- Covers the elbow motor and plugs on top of a hanging robot's inner arm.
- Datum: elbow axis on the arm's lid, x toward the shoulder, heights from the lid.
- Lid: M4 threads at (−2, ±49.5) and (110.5, ±42.5), reached from above. Its edges are at y = ±55.3 and x = −41.8. The hood must shut its window, which runs from x = −18 to 129 and has its front corners at y = ±31.5, rounded by 3 mm.
- Inside: a motor over x = 38 to 102, y = ±30, 60 high, with plugs out to x = 115. A plug bracket stands at x = 61, 82 high, 88 wide at its foot and 73 at its top. Cables run from it to the elbow axis. They come to it from the window, in front of the plugs, out to x = 128, and over the motor.
- Overhead: the mounting flange passes 92 mm above the lid as the arm turns. The ceiling plate lies on the flange, 108 mm above the lid. The shoulder axis is at x = 275.
- No load; warm motor, indoors, white.
- It comes off for every service at the elbow.
- 500 a year.

The height is squeezed between the bracket at 82 mm and the flange at 92. I make the hood 88.5 mm tall with a 2.5 mm wall. That leaves 4 mm over the bracket and 3.5 mm under the flange.

To come off, the hood must rise 82 mm past the bracket, and its top then stands 170.5 mm above the lid. It can't do that under the flange or the ceiling plate, so the arm is first turned out from under both. On one side at least, the ceiling plate must therefore end within 136 mm of the shoulder axis, where the hood begins. Settle that before the robot is hung.

At 500 a year, a simple mould pays for a shell of this shape, in ABS that is white right through. The sides lean in by 4 to 12°, so it leaves a two-plate mould without slides.

The screws sit close to the walls. Four upright grooves of 5 mm radius let a driver straight down to them, and each head bears on a foot 3 mm thick. The grooves widen upward by 1° a side, so they release too.

The gate is on the rear of the rim, on a land 18 mm wide and 0.5 mm proud. Its scar stays off the face that lies on the lid. The upper rear edge is bevelled at 45°.

The part in CadQuery (millimetres):

```python
"""Motor hood."""

import math
import cadquery as cq

ARM = 275  # axis to axis, both arms
ARM_W = 117
HOOD_WALL, HOOD_FOOT, GROOVE_R, GROOVE_DRAFT = 2.5, 3, 5, 1
CAP_H, CAP_BOTTOM, CAP_TOP, CAP_EDGE = 88.5, (-39, 138.5, 50, 25, 49), (-33, 120, 40, 22, 39), 4.5
CAP_BEVEL_X = 17  # where the 45 degree bevel meets the top
CAP_BEVEL_R = 14
GATE_LAND = (18, 0.5)
CAP_GROOVES = [(-2, 49.5, 90), (-2, -49.5, -90), (110.5, 42.5, 65), (110.5, -42.5, -65)]  # they run out at two thirds of the height
CLEAR = {3: 3.4, 4: 4.5, 5: 5.5, 6: 6.6, 8: 9}

CAP_SCREWS = [(x, y) for x, y, _ in CAP_GROOVES]


def hood_section(z, inset):
    rear, front, half, rear_r, front_r = (a + (b - a) * z / CAP_H for a, b in zip(CAP_BOTTOM, CAP_TOP))
    section = (
        cq.Sketch()
        .push([((rear + front) / 2, 0)])
        .rect(front - rear - 2 * inset, 2 * (half - inset))
        .reset()
        .vertices("<X")
        .fillet(rear_r - inset)
        .reset()
        .vertices(">X")
        .fillet(front_r - inset)
        .reset()
    )
    return section.moved(cq.Location((0, 0, z)))


def hood_body(inset):
    """A loft from rim to top, cut to the roof line, with that edge rounded. With an inset: the room inside."""
    top = CAP_H - inset
    bevel_x = CAP_BEVEL_X + inset * math.tan(math.radians(22.5))
    side = (
        cq.Workplane("XZ", origin=(0, ARM_W, 0))
        .polyline([(bevel_x - 70, top - 70), (bevel_x, top), (ARM, top), (ARM, -20), (bevel_x - 70, -20)])
        .close()
        .extrude(2 * ARM_W)
        .edges(cq.selectors.NearestToPointSelector((bevel_x, 0, top)))
        .fillet(CAP_BEVEL_R - inset)
    )
    body = (
        cq.Workplane("XY")
        .placeSketch(hood_section(0, inset), hood_section(CAP_H + 2, inset))
        .loft(ruled=True)
        .intersect(side)
    )
    # the roof's outer edges belong to only one of its faces
    roof_faces = [f for f in body.faces().vals() if f.BoundingBox().zmin > 1]
    edges = [e for f in roof_faces for e in f.Edges()]
    rim = [e for e in edges if sum(e.isSame(other) for other in edges) == 1]
    return body.newObject(rim).fillet(CAP_EDGE - inset)


def groove(x, y, way, z, grow):
    """The upright channel that lets a screw and its driver down the hood's side."""
    sections = []
    for h in [z + (CAP_H + 5 - z) * k / 4 for k in range(5)]:
        r = GROOVE_R + grow + math.tan(math.radians(GROOVE_DRAFT)) * h
        place = cq.Location((x, y, h), (0, 0, 1), way) * cq.Location((10, 0, 0))
        sections.append(cq.Sketch().slot(20, 2 * r).moved(place))
    return cq.Workplane("XY").placeSketch(*sections).loft()


# the outside of the hood as a solid
outside = hood_body(0)
for x, y, way in CAP_GROOVES:
    outside = outside.cut(groove(x, y, way, HOOD_FOOT, 0))

# a round seat for each screw's head
for x, y in CAP_SCREWS:
    seat = cq.Workplane("XY", origin=(x, y, 0)).circle(GROOVE_R + 0.5).extrude(HOOD_FOOT, taper=2)
    outside = outside.union(seat)

land_x = (CAP_BOTTOM[0] - GATE_LAND[1], CAP_BOTTOM[0] + 2)
land = (
    cq.Workplane("XY", origin=(sum(land_x) / 2, 0, 0))
    .placeSketch(cq.Sketch().rect(land_x[1] - land_x[0], GATE_LAND[0]).reset().vertices().fillet(GATE_LAND[1]).reset())
    .extrude(HOOD_FOOT, taper=2)
)
outside = outside.union(land)

# the room in it
room = hood_body(HOOD_WALL)
for x, y, way in CAP_GROOVES:
    room = room.cut(groove(x, y, way, -1, HOOD_WALL))

# its screw holes
holes = cq.Workplane("XY").pushPoints(CAP_SCREWS).circle(CLEAR[4] / 2).extrude(HOOD_FOOT + 0.2)

result = outside.cut(room).cut(holes)
```
